- Holds the outer bearing and the shaft seal of a rover's wheel axle.
- Datum: outer face of the frame's wall, on the axle line; distances run outward.
- The 4 mm wall has a 60 mm bore and four M6 nuts behind it, on an 80 mm circle at 45°.
- Bearing 6204, 47 × 14 mm, at 8 to 22 mm. It must hold the axle both ways along its line.
- Loads: 2 kN radial and 310 N axial.
- Shaft seal 40 × 7 mm outboard of the bearing, running on a 28 mm sleeve.
- A rubber boot grips a 56 mm round nose, between 24 and 32 mm.
- The housing goes in from outside, through a 96 mm hole in a plastic tub.
- Mud and water outside. 240 a year.

Bearing, seal and wall bore must share one axis, so I turn pilot, flange face and both seats in one chucking, from 6061 bar. That suits 240 a year and needs no casting pattern.

The flange is 94 mm in diameter, which passes the tub's hole with 1 mm all round, and 22 mm thick. The bearing therefore sits wholly inside solid metal and not in the nose. A 59.94 mm pilot, as deep as the wall, centres the housing.

Outward thrust goes to the shoulder, where the bore steps from 47 to 40 mm. Inward thrust goes to a circlip in the groove just inside the bearing.

The 40 mm seat carries on outward for the seal, and a lip with a 33 mm opening guards it from mud. The 56 mm nose ends at 33 mm, just past the boot. Counterbores 6.5 mm deep sink the M6 heads, so nothing stands up under the rubber.

The part in CadQuery (millimetres):

```python
"""Outer housing. z = 0 is the face that lies on the frame's wall."""

import math
import cadquery as cq

FRAME_T = 4
OUTER_Y = 176
CLEAR = {2.5: 2.9, 3: 3.4, 4: 4.5, 5: 5.5, 6: 6.6, 8: 9}  # ISO 273 medium
BEARING_D = 47
BEARING_W = 14
SLIP = 0.03
OUTER_BEARING_Y = 184
BORE_CLIP_D = 49.5
BORE_CLIP_W = 1.85
PILOT_D, HOUSING_D, HOUSING_BOLT_R, PUCK_T, NOSE_D, NOSE_END_Y = 60, 94, 40, 22, 56, 209
HEAD_D = 11
HEAD_SINK = 6.5
SEAL_D = 40
SEAL_LIP_D = 33
SEAL_LIP_T = 2


def polar(r, degrees):
    return r * math.cos(math.radians(degrees)), r * math.sin(math.radians(degrees))


def square(r):
    """Four places on a bolt circle."""
    return [polar(r, a) for a in (45, 135, 225, 315)]


def turned(points):
    """Half a section (r, z), ready to revolve about z."""
    return cq.Workplane("XZ").polyline(points).close()


pilot, rim, nose, bore = (PILOT_D - 2 * SLIP) / 2, HOUSING_D / 2, NOSE_D / 2, BEARING_D / 2
seat, end = OUTER_BEARING_Y - OUTER_Y, NOSE_END_Y - OUTER_Y
section = turned([(bore + 1, -FRAME_T), (pilot - 0.8, -FRAME_T), (pilot, 0.8 - FRAME_T), (pilot, 0), (rim - 1, 0), (rim, 1), (rim, PUCK_T - 0.5), (rim - 0.5, PUCK_T), (nose, PUCK_T),
                  (nose, end - 1), (nose - 1, end), (SEAL_LIP_D / 2, end), (SEAL_LIP_D / 2, end - SEAL_LIP_T), (SEAL_D / 2, end - SEAL_LIP_T),
                  (SEAL_D / 2, seat + BEARING_W + 0.5), (SEAL_D / 2 + 0.5, seat + BEARING_W), (bore, seat + BEARING_W), (bore, seat), (BORE_CLIP_D / 2, seat),
                  (BORE_CLIP_D / 2, seat - BORE_CLIP_W), (bore, seat - BORE_CLIP_W), (bore, 1 - FRAME_T)])
housing = (
    section.revolve(360, (0, 0), (0, 1))
    .copyWorkplane(cq.Workplane("XY", origin=(0, 0, PUCK_T)))
    .pushPoints(square(HOUSING_BOLT_R))
    .cboreHole(CLEAR[6], HEAD_D, HEAD_SINK, PUCK_T)
)

result = housing
```
